Close the underside of a spraying drone's nose, against spray and mud thrown up at landing. The origin is on the centre line, where the joint with the upper cover meets the front cover's seam; y runs aft and z up. Below the joint that seam leans 4° aft. The upper cover's posts for 2.9 mm screws end at (±116, 36, 0), and the frame takes M3 screws at (±30, 118, -26). The shared outline has half widths of 141 at y 51 and 116 at y 180. A 28 mm camera, centred at (0, -4, -60), tilts from level to straight down. Arm hinges take the space outside x ±100, aft of y 76, down to z -33. At z -70 a filter cap, 40 mm across, faces forward from y 193, and its 70 mm strainer must be drawn out until it reaches y 143. 20,000 a year.

Most of this cover's shape comes from what has to get past it. It is a half shell up to 90 mm deep, injection-moulded in PC-ABS with a 2.2 mm wall and pulled downward.

The camera looks through an opening 36 mm wide, which runs from the front seam aft to y 22, so the lens can swing to straight down. At the back a 46 mm wide notch reaches forward to y 138. It leaves 3 mm on either side of the filter cap and 5 mm beyond the drawn strainer, so the filter comes out with the cover in place. The side walls are cut away for the arm hinges.

All four screws are driven from below, in tapered wells with 2 mm floors. The two outer wells run right up to the joint and pull the covers together; the two inner ones tie the cover to the frame. The aft end stays open.

CAD program (CadQuery, mm):

```python
"""Nose bottom, in the aircraft's axes: the brief's origin lies at (0, -436, 288)."""

import math
import cadquery as cq

SIDES = (1, -1)
DRAFT = 1.0
CLEAR = {2.9: 3.3, 3: 3.4}  # clearance holes
ARM_LENGTH = 658
DIHEDRAL = 1
ROTOR = (715, -662, 310)
SWEEP = -32.5
WALL = 2.2
NOSE_MID, NOSE_SEAM = 288, 436
NOSE = [(256, -116, 116, 212, 374, (4, 4.4), NOSE_MID), (325, -128, 128, 205, 376, (4, 4.2), NOSE_MID), (385, -141, 141, 198, 373, (3.4, 3.8), NOSE_MID),
        (486, -140, 140, 198, 366, (3.2, 3.5), NOSE_MID)]
NOSE_DOME, NOSE_DRAFT = 64, 12
SEAT_LONG = 34
FRAME_HALF = 36
FRAME_OUTER = 32
CHIN_POSTS = 30
SEAM_LEAN, SEAM_GAP, HINGE_NOTCH = 4, 0.2, (96, -364, 255)
CAMERA_WINDOW = (18, -414)
NOSE_BOSSES = [(side * 116, -400) for side in SIDES]
FILTER_NOTCH = (23, -298)  # lets the filter cap and strainer out


def tan(degrees):
    return math.tan(math.radians(degrees))


def prism(x0, x1, y0, y1, z0, z1, draft, r=0):
    """A block from z0 to z1, which narrows on its way by the draft; r rounds its upright corners."""
    sections = []
    for z, inset in ((z0, 0), (z1, abs(z1 - z0) * tan(draft))):
        section = cq.Sketch().rect(x1 - x0 - 2 * inset, y1 - y0 - 2 * inset)
        if r:
            section = section.vertices().fillet(r - inset).reset()
        sections.append(section.moved(cq.Location(cq.Vector((x0 + x1) / 2, (y0 + y1) / 2, z))))
    return cq.Workplane("XY").placeSketch(*sections).loft(ruled=True)


def peg(x, y, d, z0, z1, draft=0.0):
    """A boss or pin that is d across at z0 and narrows toward z1 by the draft."""
    base, high = cq.Plane((x, y, z0), (0.8, 0.6, 0), (0, 0, z1 - z0)), abs(z1 - z0)
    solid = cq.Solid.makeCone(d / 2, d / 2 - high * tan(draft), high) if draft else cq.Solid.makeCylinder(d / 2, high)
    return cq.Workplane(obj=solid.moved(base.location))


def rib_line(x, y0, y1, z0, z1, n, mid, slope):
    """The lower half of the outline across the nose, x ahead of the origin: y0 to y1 wide at height mid, down to z0.
    n: 2 an ellipse, 3 full, 6 nearly square; (above, below). It leans in from mid by slope, the draft."""
    y, half, high, power = (y0 + y1) / 2, (y1 - y0) / 2, z0 - mid, n[1]
    lean = min(slope * abs(high), 0.6 * half)
    fine = []
    for k in range(401):
        t = k * math.pi / 400
        rise = abs(math.sin(t)) ** (2 / power) if 0 < k < 400 else 0
        across = (half - lean * rise) * math.copysign(abs(math.cos(t)) ** (2 / power), math.cos(t))
        fine.append(cq.Vector(y + across, -x, mid + high * rise))
    run = [0.0]
    for a, b in zip(fine, fine[1:]):
        run.append(run[-1] + (b - a).Length)
    points = [fine[0]]
    for k in range(1, 12):
        s = run[-1] * k / 12
        i = max(j for j, length in enumerate(run) if length <= s)
        points.append(fine[i] + (fine[i + 1] - fine[i]) * ((s - run[i]) / (run[i + 1] - run[i])))
    points.append(fine[-1])
    ways = [cq.Vector(-lean, 0, way * high).normalized() * (run[-1] / 12) for way in (1, -1)]
    curve = cq.Edge.makeSpline(points, tangents=ways, parameters=list(range(13)), scale=False)
    return cq.Wire.assembleEdges([curve, cq.Edge.makeLine(cq.Vector(y0, -x, mid), cq.Vector(y1, -x, mid))])


def rounded(s, depth):
    """Rows that close the end s over depth with a dome."""
    x, y0, y1, z0, z1, n, mid = s
    y = (y0 + y1) / 2
    return [(x + depth * (1 - math.sqrt(1 - f * f)), y + (y0 - y) * f, y + (y1 - y) * f, mid + (z0 - mid) * f, mid + (z1 - mid) * f, n, mid)
            for f in (0.12, 0.2, 0.3, 0.4, 0.5, 0.6, 0.7, 0.8, 0.87, 0.93, 0.97, 0.99, 1)]


def even(rows):
    """Rows at even steps, on curves that pass through the given ones and never overshoot them: a loft through uneven sections bulges."""
    flat = [(*r[:5], *r[5], r[6]) for r in rows]
    steps = [math.hypot(b[0] - a[0], max(abs(v - u) for u, v in zip(a[1:5], b[1:5]))) for a, b in zip(flat, flat[1:])]
    rates = [[(v - u) / h for u, v in zip(a, b)] for a, b, h in zip(flat, flat[1:], steps)]
    slopes = [rates[0], *([2 * p * q / (p + q) if p * q > 0 else 0 for p, q in zip(a, b)] for a, b in zip(rates, rates[1:])), rates[-1]]
    out, count = [], min(max(round(sum(steps) / 15), 20), 40)
    for i in range(count):
        s, k = i * sum(steps) / (count - 1), 0
        while k < len(steps) - 1 and s > steps[k]:
            s, k = s - steps[k], k + 1
        t, h = s / steps[k], steps[k]
        r = [(1 + 2 * t) * (1 - t) ** 2 * a + t * (1 - t) ** 2 * h * p + t * t * (3 - 2 * t) * b + t * t * (t - 1) * h * q
             for a, b, p, q in zip(flat[k], flat[k + 1], slopes[k], slopes[k + 1])]
        out.append((*r[:5], (r[5], r[6]), r[7]))
    return out


def laid(rows, wall, past=1.0):
    if wall:
        def slope(k, i):
            a, b = rows[max(k - 1, 0)], rows[min(k + 1, len(rows) - 1)]
            return (b[i] - a[i]) / (b[0] - a[0])

        rows = [(r[0], *(r[i] + wall * math.hypot(1, slope(k, i)) * (1 if i % 2 else -1) for i in range(1, 5)), *r[5:]) for k, r in enumerate(rows)]
    first = (rows[0][0] - past * bool(wall), *rows[0][1:])
    last = (rows[-1][0] - wall, *rows[-1][1:])
    return even([first, *rows[1:-1], *rounded(last, -max(NOSE_DOME - wall, 1))[::-1]])


def nose_body(wall=0.0):
    """The nose's lower half, smooth through its rows (x, y0, y1, z0, z1, n, mid).
    With wall: the room inside, which runs past the open end and reaches 1 past mid, so that a half shell is the one less the other."""
    rows = [(*r[:6], r[6] + bool(wall)) for r in laid(NOSE, wall)]
    near = [(rows[max(k - 1, 0)], rows[min(k + 1, len(rows) - 1)]) for k in range(len(rows))]
    steep = [min(math.hypot(1, max(abs(b[1] - a[1]), abs(b[2] - a[2])) / (b[0] - a[0])), 4) for a, b in near]
    return cq.Workplane(obj=cq.Solid.makeLoft([rib_line(*r, tan(NOSE_DRAFT) * s) for r, s in zip(rows, steep)]))


def before_seam(gap=0.0):
    """All that lies ahead of the front cover's seam."""
    y, back = gap - NOSE_SEAM, 150 * tan(SEAM_LEAN)
    corners = [(y, NOSE_MID), (y + back, NOSE_MID + 150), (-600, NOSE_MID + 150), (-600, NOSE_MID - 150), (y + back, NOSE_MID - 150)]
    return cq.Workplane("YZ").polyline(corners).close().extrude(250, both=True)


def well(x, y, floor, size):
    """A screw well from the outside up to a floor: its outside, and what is cored out of it."""
    outside, core = (peg(x, y, d, floor - up, floor - 110, -0.7) for d, up in ((10.4, 0), (7.2, 2)))
    return outside, core.union(peg(x, y, CLEAR[size], floor + 1, floor - 3))


# the front cross member's middle, between its two hinge pads
reach = ARM_LENGTH + SEAT_LONG
member_y = ROTOR[1] - reach * math.cos(math.radians(DIHEDRAL)) * math.sin(math.radians(SWEEP))
member_z = ROTOR[2] - reach * math.sin(math.radians(DIHEDRAL))

wells = [*(well(x, y, NOSE_MID, 2.9) for x, y in NOSE_BOSSES),
         *(well(side * CHIN_POSTS, member_y - (FRAME_OUTER - 4), member_z - FRAME_HALF, 3) for side in SIDES)]

x, y, low = HINGE_NOTCH
notches = [prism(*sorted((side * x, side * 200)), y, -200, NOSE_MID + 2, low, 6) for side in SIDES]

half, back = CAMERA_WINDOW
windows = [before_seam(SEAM_GAP),
           prism(-200, 200, -NOSE[0][0] - 0.5, -200, 300, 180, -DRAFT),
           prism(-half, half, -500, back, 230, 190, -DRAFT, 4),
           prism(-FILTER_NOTCH[0], FILTER_NOTCH[0], FILTER_NOTCH[1], -200, 230, 190, -DRAFT, 6)]

room = nose_body(WALL)
for outside, _ in wells:
    room = room.cut(outside)

shell = nose_body().cut(room)
for tool in (*(core for _, core in wells), *notches, *windows):
    shell = shell.cut(tool)

result = shell
```
